In a robot's two largest joints, 800 a year in all, this piece ties bearing, gear and link together under 1,500 N m of torque and as much tilt. Measure from the link's seat face, forward being toward the output. The link has a Ø184 bore, to be sealed to IP54, and on Ø201 twelve M8 threads and a 6 mm dowel. The threads stand at sixteen equal steps with every fourth left empty; seen from the front, the dowel lies 33.75° anticlockwise from an empty step. A crossed roller bearing, Ø175 × 16 mm, lies from 4 mm behind the seat to 12 mm ahead of it, on a 0.5 mm shim; a clamp ring, which enters this piece by 2 mm, presses it from the front and shares the Ø201 circle, with four more M8 screws, at the empty steps, that hold the unit together on the bench. A Ø150 disc turns with the bearing's inner ring and reaches 7 mm behind the seat. The gear's fixed ring, Ø170, begins 40 mm behind the seat and is pulled on from the back by twelve M8 screws on Ø150, which enter by 13 mm, evenly spaced, and a 6 mm dowel that enters by 8 mm, on the same circle midway between two screws and, seen from the front, 135° anticlockwise from the link's dowel. A Ø128 flexing cup runs inside, in grease that must not leak.

Everything here is round and must share one axis, so I turn it from 6061-T6 and then drill it.

A flange of Ø215 × 14 mm sits on the link. Its Ø201 circle has sixteen screw holes, of which twelve clear the link's screws and four are tapped M8 for the clamp ring, and one hole for the dowel. Behind it a pilot centres the piece in the link. Round the bearing the pilot's wall is only 4.5 mm, so the O-ring's groove lies just behind the bearing seat, where the bore narrows to Ø162.

At the back, a lip 3 mm deep centres the gear's fixed ring. Each of its twelve screws must hold 1,500 / 0.075 / 12 = 1.7 kN by friction, about 11 kN of clamping at a coefficient of 0.15, which a class 12.9 M8 gives with plenty to spare. The threads are 15 mm deep. The Ø131 bore leaves the cup at least 1.5 mm all round. Small steps at both ends take thin O-rings that keep the grease in.

The part in build123d (millimetres):

```python
"""Gear housing 50. z points forward, and the link's seat face lies at z = -28."""

import math
from functools import cache
from build123d import *

class Sizes:
    """A named list of sizes."""

    def __init__(self, **sizes):
        self.__dict__.update(sizes)


def sin(angle):
    return math.sin(math.radians(angle))


def cos(angle):
    return math.cos(math.radians(angle))


Z = Vector(0, 0, 1)
PITCH = {2.5: 0.45, 3: 0.5, 4: 0.7, 5: 0.8, 6: 1, 8: 1.25, 12: 1.75}
CLEAR = {2.5: 2.9, 3: 3.4, 4: 4.5, 5: 5.5, 6: 6.6, 8: 9, 12: 13.5}  # ISO 273 medium
FIT, LINK_FIT = 0.02, 0.05  # play on the radius: of the lip round the gear's fixed ring; of the pilot in the link
EDGE = 0.5  # lead-in chamfer
GROOVE_WIDTH = 2.65
GROOVE_DEPTH = 1.5
RECESS_WIDTH = 1.3
RECESS_DEPTH = 0.8
SHIM = 0.5
BOARD = 1.6
WIRE = {6: 4.3, 4: 3.6, 2.5: 2.9, 1.5: 2.4}  # mm2: diameter, in silicone
SIXTEEN = [22.5 * k + 11.25 for k in range(16)]
KEEPERS = SIXTEEN[::4]  # these screws keep the cartridge together on the bench
MAINS = [a for a in SIXTEEN if a not in KEEPERS]  # these go through into the links
TWELVE = [30 * k + 15 for k in range(12)]
DOWEL_AT = 45
STACK_DOWEL_AT = 180
DOWEL_CLEAR = 0.1
SPIGOT, LIP = 2, 3  # how far one piece enters or rims the next
HEAD_POST, BOARD_POST = 8, 5  # standoffs of the encoder head and of the drive board
OUTPUT_SET = (2.5, 3)


def cartridge(**sizes):
    """A cartridge's sizes, with the level of each face along its axis."""
    g = Sizes(**sizes)
    g.out_r = g.lip_seal[0] / 2
    g.tube_r = g.inner_seal[0] / 2
    g.lip_r = min(g.spline_r + 2.5, g.pilot_r - 1)
    g.z_ring = g.z_bearing + SPIGOT
    g.z_sensor = g.z_bearing - SPIGOT
    g.z_race = g.z_bearing - g.roller[2]
    g.z_boss = g.z_race - LIP + SPIGOT
    g.z_gland = g.z_boss - g.cup_length
    g.z_spline = g.z_gland + g.spline_t
    g.z_motor = g.z_gland - g.gland_t
    g.z_shaft = g.z_gland + 5
    g.z_seal = g.z_shaft - g.inner_seal[2] - 0.5
    g.z_front = g.z_gland - 2.5 - g.grease_seal[2]
    g.z_hub = g.z_front - g.front_ball[2]
    g.z_stack = g.z_hub - g.collar
    g.z_wall = g.z_stack - g.stack - g.winding - 2
    g.z_rear = g.z_wall + SHIM - g.rear_ball[2]
    g.z_brake = g.z_wall - 8
    g.z_tail = g.z_brake - g.brake_t
    g.z_rings = g.z_tail - 5
    g.z_track = g.z_rings - 1.5
    g.z_reader = g.z_tail - HEAD_POST
    g.z_floor = g.z_reader - BOARD
    g.z_tube = g.z_floor - 1 - g.tail_ball[2]
    g.z_shield = g.z_tube - 2
    g.z_board = g.z_shield - BOARD_POST
    g.case_thread = g.case_length - (g.z_ring + g.ring_t - g.z_seat) + 2
    g.stack_depth = g.stack_dowel[1] - g.spline_t - g.gland_t - g.flange_t
    g.dowel_circle = g.boss_r - 2 - g.hub_dowel[0] / 2
    g.tail_r = g.rear_ball[0] / 2 - 0.5
    g.neck_r = g.tube_r - 0.5
    g.collar_r = g.neck_r + OUTPUT_SET[1] + 0.5
    return g


G50 = cartridge(
    name="50", ratio=160, rim_r=107.5, case_r=100.5, pilot_r=92, pilot=14, ledge=20, z_seat=-28, z_bearing=-16, ring_t=5,
    roller=(140, 175, 16), race_r=81, lip_seal=(150, 170, 10), z_face=7, web=8, pocket_r=54, link_r=63, plate=12, eye_r=48,
    bore_r=15, boss_r=40, boss_t=8, boss_circle=30, cup_r=63.5, room_r=65.5, cup_length=64, cam_t=19, cam_circle=25.5,
    spline_r=85, spline_t=29, spline_circle=75, gland_t=6, flange_t=7, motor_r=68, stator_r=63.5, air_r=39, coil_r=45,
    magnet_r=27.5, stack=36, winding=8, collar=2, window=38, sill=46, grease_seal=(60, 72, 7), inner_seal=(35, 42, 4),
    front_ball=(60, 78, 10), rear_ball=(45, 58, 7), tail_ball=(40, 50, 6), brake_r=58, brake_t=22, brake_circle=52, post_circle=41,
    dowel=6, hub_dowel=(8, 20), stack_dowel=(6, 50), bolt=8, case_length=30, keeper_length=16, spline_length=55,
    link_bolt=8, link_length=50, flange_length=25, flange_sink=9, boss_bolt=12, boss_length=20, cam_bolt=4, cam_length=14,
    brake_bolt=4, brake_length=30, shield_length=16,
    motor_nm=7, peak_nm=12.5, rpm=3200, amps=45, brake_nm=10, board="large", wire=WIRE[6], phases=WIRE[6],
    grams=dict(cam=950, cup=550, spline=1700, roller=1000, stator=1850, magnet=450, brake=950, disc=80, front_ball=104, rear_ball=40, tail_ball=23))


def polar(r, angle, z=0):
    return Vector(r * cos(angle), r * sin(angle), z)


def circle_of(r, angles, z=0, down=True):
    """Places on a bolt circle; a hole or a screw's shank goes toward -z from them, or toward +z."""
    return [Pos(polar(r, a, z)) * Rot(0 if down else 180, 0, 0) for a in angles]


def half_section(*corners):
    """The face that is revolved about z, from corners (r, z) or (r, z, chamfer)."""
    points = []
    for k, (r, z, *chamfer_size) in enumerate(corners):
        here = Vector(r, 0, z)
        beside = [Vector(c[0], 0, c[1]) for c in (corners[k - 1], corners[(k + 1) % len(corners)])]
        points += [here + (p - here).normalized() * chamfer_size[0] for p in beside] if chamfer_size else [here]
    return Face(Wire.make_polygon(points))


def turned(*corners):
    return Solid.revolve(half_section(*corners), 360, Axis.Z)


def rod(r, z0, z1):
    return Solid.make_cylinder(r, abs(z1 - z0), Plane(Z * min(z0, z1)))


def groove(r, z):
    """An O-ring's groove in a pilot of radius r, as corners in the order of falling z."""
    return [(r - LINK_FIT, z + GROOVE_WIDTH / 2), (r - GROOVE_DEPTH, z + GROOVE_WIDTH / 2), (r - GROOVE_DEPTH, z - GROOVE_WIDTH / 2), (r - LINK_FIT, z - GROOVE_WIDTH / 2)]


def recess(r, z):
    """The step for a thin O-ring at the mouth of a bore of radius r, as corners from the face inward."""
    return [(r + RECESS_WIDTH, z), (r + RECESS_WIDTH, z - RECESS_DEPTH), (r, z - RECESS_DEPTH, 0.3)]


def tap_drill(d):
    return round(d - PITCH[d] + 0.004, 2 if d < 3 else 1)


def blind_hole(d, depth, core=None, deeper=0):
    """A hole from z = 0 down that ends in the drill's point; below a thread or a reamed length the drill goes deeper."""
    core = core or d
    step = [(d / 2, -depth)] + ([(core / 2, -depth), (core / 2, -depth - deeper)] if deeper else [])
    return turned((0, 0), (d / 2, 0), *step, (0, -depth - deeper - 0.3 * core))


def drilled(places, d, depth):
    """Holes that go through what lies within depth of their places."""
    add([at * rod(d / 2, 0, -depth) for at in places], mode=Mode.SUBTRACT)


def tapped_hole(d, depth):
    return blind_hole(d, depth, tap_drill(d), round(2 * PITCH[d] + 0.2, 1))


def tapped(places, d, depth):
    add([at * tapped_hole(d, depth) for at in places], mode=Mode.SUBTRACT)


def reamed(places, d, depth):
    add([at * blind_hole(d, depth, d - 0.2, 1) for at in places], mode=Mode.SUBTRACT)


def spline_thread(g):
    return g.spline_length - g.spline_t - g.gland_t - g.flange_t + 2


@cache
def make_gear_housing(g):
    """Seats the crossed roller bearing at the front and the circular spline at the back; its flange is screwed into the link."""
    seat, step = g.roller[1] / 2, g.z_race - LIP - 2
    rim, z_pilot = g.lip_r, g.z_seat - g.pilot
    with BuildPart() as housing:
        revolve(half_section(
            *recess(seat, g.z_ring)[::-1], (g.rim_r, g.z_ring, 0.3), (g.rim_r, g.z_seat, 0.3), (g.pilot_r - LINK_FIT, g.z_seat),
            *groove(g.pilot_r, g.z_seat - 6), (g.pilot_r - LINK_FIT, z_pilot, EDGE), (rim, z_pilot), (rim, g.z_spline - LIP, 0.3),
            (g.spline_r + FIT, g.z_spline - LIP, EDGE), (g.spline_r + FIT, g.z_spline), (g.room_r + RECESS_WIDTH, g.z_spline),
            (g.room_r + RECESS_WIDTH, g.z_spline + RECESS_DEPTH), (g.room_r, g.z_spline + RECESS_DEPTH), (g.room_r, step),
            (g.race_r, step), (g.race_r, g.z_race - SHIM), (seat, g.z_race - SHIM)), Axis.Z)
        thick = g.z_ring - g.z_seat
        drilled(circle_of(g.case_r, MAINS, g.z_ring), CLEAR[g.bolt], thick)
        drilled(circle_of(g.case_r, KEEPERS, g.z_ring), g.bolt, thick)
        drilled(circle_of(g.case_r, [DOWEL_AT], g.z_ring), g.dowel + DOWEL_CLEAR, thick)
        tapped(circle_of(g.spline_circle, TWELVE, g.z_spline, down=False), g.bolt, spline_thread(g))
        reamed(circle_of(g.spline_circle, [STACK_DOWEL_AT], g.z_spline, down=False), g.stack_dowel[0], g.stack_depth)
    return housing.part


result = make_gear_housing(G50)
```
